Design the piece that carries torque from a gearbox shaft to a toy-sized robot wheel without lost motion on reversal. Take z = 0 at the shaft's shoulder, with z toward the wheel. From there the shaft is 5.4 mm across with two flats 3.7 mm apart, narrows from these sizes by 0.5° a side, and ends at z = 7.5; below the shoulder it is fully round. A fixed collar, 8 mm across, lies 0.3 mm below z = 0.

The wheel's hexagonal socket opens at z = 6. It is 6.88 mm over flats, 7 mm deep and narrows by 0.6° a side; one of its flats is parallel to the shaft's. A 2.2 mm screw runs along the axis from the wheel into the shaft's end. Torque reaches 0.08 N m either way. Between gearbox and wheel, keep within 10 mm diameter. 16,000 are needed yearly.

Two mouldings never fit without play, so the coupling has to take up the slack itself. I mould it in PA6, tough enough for small ribs to crush rather than crack.

A sleeve 8 mm across and 6 mm long fills the gap between shoulder and wheel. A hexagon, 6.8 mm over flats and 7 mm long, continues into the socket with the socket's own 0.6° draft. The flatted bore is 7.5 mm deep, the full length of the flats, and 0.08 mm larger than the shaft.

Pairs of 0.8 mm ribs stand on three hexagon faces and on both bore flats, 0.03 mm proud of the socket and 0.023 mm proud of the shaft. They sit 1.3 mm either side of centre, so one rib of each pair resists each direction. At the bore, 0.08 N m puts 80 / (2 × 1.3) = 31 N on a rib. A 2.4 mm hole passes the screw.

The weak place is where the bore runs 1.5 mm into the hexagon: the wall there is about 0.7 mm.

CAD program (build123d, mm):

```python
"""Coupling. Hexagon and bore taper as their mates do; a pair of ribs on each loaded face takes the torque both ways."""

import math
from build123d import *

TRACK = 112.4
MOTOR_X = 25.2
HUB_BOSS_Z = 14.7
HEX_AF = 6.8
HEX_L = 7
COUPLING_D, COUPLING_L = 8, 6
COUPLING_PLAY, RIB_D, RIB_CRUSH, RIB_AT, RIB_SHORT = 0.08, 0.8, 0.03, 1.3, 0.8  # crush ribs take up the play on flats and hexagon
TAP_CLEAR = 2.4
PIN_DRAFT = 0.6
LEAD_IN = 0.3
SHAFT_D = 5.4
SHAFT_FLATS = 3.7
SHAFT_END = 17.8
sin, cos, tan = (lambda a, f=f: f(math.radians(a)) for f in (math.sin, math.cos, math.tan))


def level(z):
    return Plane.XY.offset(z)


def turned(point, angle):
    return (point[0] * cos(angle) - point[1] * sin(angle), point[0] * sin(angle) + point[1] * cos(angle))


def both(point):
    return [point, (point[0], -point[1])]


def pegs(diameter, start, end, places=((0, 0),), draft=0):
    """Round bosses or cores from one level to another, narrowing by the draft."""
    with BuildPart() as part:
        with BuildSketch(level(start)):
            with Locations(*places):
                Circle(diameter / 2)
        extrude(amount=end - start, taper=draft)
    return part.part


def flatted(diameter, flats):
    """A circle with two flats that face along x."""
    with BuildSketch() as sketch:
        Circle(diameter / 2)
        Rectangle(flats, diameter + 1, mode=Mode.INTERSECT)
    return sketch.sketch


COUPLING_Z = TRACK / 2 - MOTOR_X - HUB_BOSS_Z - COUPLING_L

depth, bore = SHAFT_END - COUPLING_Z, (SHAFT_D + COUPLING_PLAY, SHAFT_FLATS + COUPLING_PLAY)
hex_ribs = [turned(p, k * 120) for k in range(3) for p in both(((HEX_AF + COUPLING_PLAY - RIB_D) / 2 + RIB_CRUSH, RIB_AT))]
flat_ribs = [turned(p, k * 180) for k in range(2) for p in both(((SHAFT_FLATS + RIB_D) / 2 - RIB_CRUSH, RIB_AT))]
with BuildPart() as coupling:
    add(pegs(COUPLING_D, COUPLING_L, 0, draft=0.6))
    with BuildSketch(level(COUPLING_L)):
        RegularPolygon(HEX_AF / 2, 6, major_radius=False, rotation=30)
    extrude(amount=HEX_L, taper=PIN_DRAFT)
    chamfer(coupling.edges().group_by(Axis.Z)[-1], 0.3)
    add(pegs(RIB_D, COUPLING_L, COUPLING_L + HEX_L - RIB_SHORT, hex_ribs, PIN_DRAFT))
    extrude(flatted(*bore), amount=depth, taper=0.5, mode=Mode.SUBTRACT)
    extrude(flatted(*(size + 2 * LEAD_IN for size in bore)), amount=LEAD_IN + 0.1, taper=45, mode=Mode.SUBTRACT)
    add(pegs(RIB_D, RIB_SHORT, depth, flat_ribs, -0.5))
    add(pegs(TAP_CLEAR, 0, COUPLING_L + HEX_L), mode=Mode.SUBTRACT)

result = coupling.part
```
